- Leads a 6 mm encoder cable out of the rear cap of a motor, and seals it.
- Datum: on the cap's flat top, midway across and 11 mm ahead of the cap's rear end, y rearward, z up.
- Cap: M2.5 threads, 4.4 mm deep, at (±15, 1.5). Nine cores come up through a 14 × 6 mm slot at (0, 4.5).
- A rubber gasket, 1 mm thick, lies on the cap and must be squeezed to 0.8 mm.
- The cable leaves forward, but from y = −14 the motor's body stands about 10 mm above the cap.
- Cable seal: a bush 8.9 mm across and 4.9 mm long, pressed by an M10 × 1 nut with a 12 mm octagonal head.
- Room: 30 mm high; nothing behind y = 20.
- IP65, and tugs on the cable.
- 30,000 a year, painted to match the aluminium cap.

A gland pointing straight forward would have to stand about 17 mm up before its barrel cleared the body. Raised 45°, its mouth can sit lower, and the cable climbs over the step by itself.

A380 is die-cast to match the cap and to give the thread metal. The slanted bore would need its own slide in the die, so a cored dimple only starts the drill. The gland is then bored 9 mm wide and 10 mm deep on an angle plate, tapped M10 × 1, and opened below by a 6.5 mm hole for the cores. The barrel is 13 mm across, 1.5 mm of wall outside the thread. A skirt under it removes the undercut, so the casting leaves the die.

The base is 36 × 22 mm and 8.5 mm high, with a hump to 15 mm behind the gland. Collars 0.8 mm high around the two screws stop on the cap and fix the gasket's squeeze.

The model, in build123d:

```python
"""Encoder outlet. Here z = 0 is the base's underside, 0.8 mm above the cap's top, on which the collars stand."""

from math import cos, radians, tan
from build123d import *

FRAME = 60
CLEAR = {2: 2.4, 2.5: 2.9, 3: 3.4}
GASKET_GAP = 0.8
OUTLET_STOP_D = 4.6
HOOD_WALL = 2
OUTLET_W = 36
OUTLET_L = 22
OUTLET_H = 8.5
HUMP_H = 15
OUTLET_SCREWS, OUTLET_SEAT, OUTLET_TILT, OUTLET_MOUTH = [(15, 1.5), (-15, 1.5)], 7.6, 45, (0, -1.5, 14.3)
LEAD_D = 6
SMALL_GLAND = dict(thread=10, barrel=13, flats=12, lead=LEAD_D)  # M10 x 1
GLAND_PITCH = 1
GLAND_DEPTH = 10
GLAND_THREAD_L = 6.5


def lean(depth, angle):
    """How far a wall with this draft moves over this depth."""
    return depth * tan(radians(angle))


def outline(*points, on=Plane.XZ, radius=0):
    """A closed polygon; on XZ it is the half section (r, z) of a round piece."""
    with BuildSketch(on) as s:
        Polygon(*points, align=None)
        if radius:
            fillet(s.vertices(), radius)
    return s.sketch


def band(bore, outside, z0, z1):
    return outline((bore / 2, z0), (outside / 2, z0), (outside / 2, z1), (bore / 2, z1))


def drafted(sketch, height, angle):
    """A sketch drawn out along Z, its walls leaning in by the draft angle."""
    base = Plane(origin=sketch.face().center(), z_dir=(0, 0, height))
    with BuildPart() as p:
        extrude(sketch, abs(height), dir=base.z_dir)
        draft([f for f in p.faces() if abs(f.normal_at().Z) < 0.5], base, angle)
    return p.part


def make_ring(bore, outside, length):
    with BuildPart() as p:
        revolve(band(bore, outside, 0, length), Axis.Z)
    return p.part


def barrel(gland, length, blend=0):
    """A gland's barrel, with its mouth at z = 0; with blend, it flares toward its root."""
    r, root = gland["barrel"] / 2, gland["barrel"] / 2 + lean(length, 1)
    flare = [(root - lean(3, 1), 3 - length)] if blend else []
    with BuildPart() as p:
        revolve(outline((0, 0), (r - 0.3, 0), (r, -0.3), *flare, (root + blend, -length), (0, -length)), Axis.Z)
    return p.part


def gland_thread(gland):
    return make_ring(0, gland["thread"], -GLAND_THREAD_L)


def across(*points, width=FRAME, radius=0):
    """A side view (y, z), drawn out along X."""
    with BuildPart() as p:
        extrude(outline(*points, on=Plane.YZ, radius=radius), width / 2, both=True)
    return p.part


OUTLET_GLAND = Pos(OUTLET_MOUTH) * Rot(90 - OUTLET_TILT, 0, 0)


def outlet_room_outline():
    with BuildSketch() as s:
        Rectangle(OUTLET_W - 2 * HOOD_WALL, OUTLET_L - 2 * HOOD_WALL + 0.4)
        for x, y in OUTLET_SCREWS:
            SlotCenterPoint((1.2 * x, y), (x, y), OUTLET_STOP_D + 2.4, mode=Mode.SUBTRACT)
    return s.sketch


def outlet_room():
    front, back, ceiling = -OUTLET_L / 2, OUTLET_L / 2, OUTLET_H - HOOD_WALL
    with BuildPart() as p:
        add(drafted(outlet_room_outline(), ceiling, 3.7))
        with BuildSketch(Plane.XY.offset(ceiling)):  # cores in the hump's cheeks
            with GridLocations(15, 0, 2, 1):
                Rectangle(2.8, back - 2.4, align=(Align.CENTER, Align.MIN))
        extrude(amount=HUMP_H - OUTLET_H, taper=3.7)
        with BuildSketch(Plane.XY.offset(ceiling)):  # behind the gland's seat
            with Locations((0, back - 4.4)):
                Rectangle(8, 4.1)
        extrude(amount=4, taper=3.7)
        add(across((front, 0), (back, 0), (back, 14), (-3, ceiling), (front + ceiling, ceiling)), mode=Mode.INTERSECT)
        # the barrel's underside stays as a keel
        with BuildPart(mode=Mode.SUBTRACT):
            with BuildSketch(Plane.XY.offset(2.5)):
                Rectangle(11, OUTLET_L)
            extrude(amount=HUMP_H, taper=-3.7)
            add(across((-7.4, 11), (1.9, 1.7), (11.2, 11)), mode=Mode.INTERSECT)
    return p.part


def outlet_casting():
    front, back, (_, mouth_y, mouth_z), r = -OUTLET_L / 2, OUTLET_L / 2, OUTLET_MOUTH, SMALL_GLAND["barrel"] / 2
    with BuildPart() as p:
        with BuildSketch():
            RectangleRounded(OUTLET_W, OUTLET_L, 0.8)
        extrude(amount=OUTLET_H, taper=1.7)
        # the hump that carries the raised gland
        loft([outline((-10.3, -3.5), (10.3, -3.5), (13, back - 0.3), (-13, back - 0.3), on=Plane.XY.offset(OUTLET_H), radius=0.8),
              outline((-10, 7.5), (10, 7.5), (10.2, back - 0.55), (-10.2, back - 0.55), on=Plane.XY.offset(HUMP_H), radius=0.8)])
        add(across((front, 3), (front + 6, 9), (front, 9)), mode=Mode.SUBTRACT)
        add(OUTLET_GLAND * barrel(SMALL_GLAND, GLAND_DEPTH - 1))
        with BuildPart():  # a skirt under the barrel lets it leave the die
            with BuildSketch(Plane.XY.offset(OUTLET_H - 2)):
                with Locations((0, mouth_y)):
                    Ellipse(r + 0.35, (r + 0.45) * cos(radians(OUTLET_TILT)))
            with BuildSketch(Plane.XY.offset(mouth_z)):
                with Locations((0, mouth_y)):
                    Ellipse(r + 0.1, (r + 0.1) * cos(radians(OUTLET_TILT)))
            loft()
            split(bisect_by=Plane(OUTLET_GLAND).offset(-0.4), keep=Keep.BOTTOM)
        add(outlet_room(), mode=Mode.SUBTRACT)
        with BuildSketch():
            with Locations(OUTLET_SCREWS):
                Circle(OUTLET_STOP_D / 2)
        extrude(amount=-GASKET_GAP, taper=5)
        with Locations(OUTLET_GLAND):  # a cored dimple leads the drill
            Cone(0, 4.2, 3.6, align=(Align.CENTER, Align.CENTER, Align.MAX), mode=Mode.SUBTRACT)
        with BuildSketch(Plane.XY.offset(OUTLET_SEAT)):
            for x, y in OUTLET_SCREWS:
                SlotCenterPoint((1.2 * x, y), (x, y), 5.4)
        extrude(amount=2, taper=-3, mode=Mode.SUBTRACT)
    return p.part


OUTLET_BORES = [(SMALL_GLAND["thread"] - GLAND_PITCH, GLAND_DEPTH), (LEAD_D + 0.5, GLAND_DEPTH + 2)]

with BuildPart() as p:
    add(outlet_casting())
    with Locations(OUTLET_GLAND):
        for d, depth in OUTLET_BORES:
            Hole(d / 2, depth)
    add(OUTLET_GLAND * gland_thread(SMALL_GLAND), mode=Mode.SUBTRACT)
    with Locations(OUTLET_SCREWS):
        Hole(CLEAR[2.5] / 2)

result = p.part
```
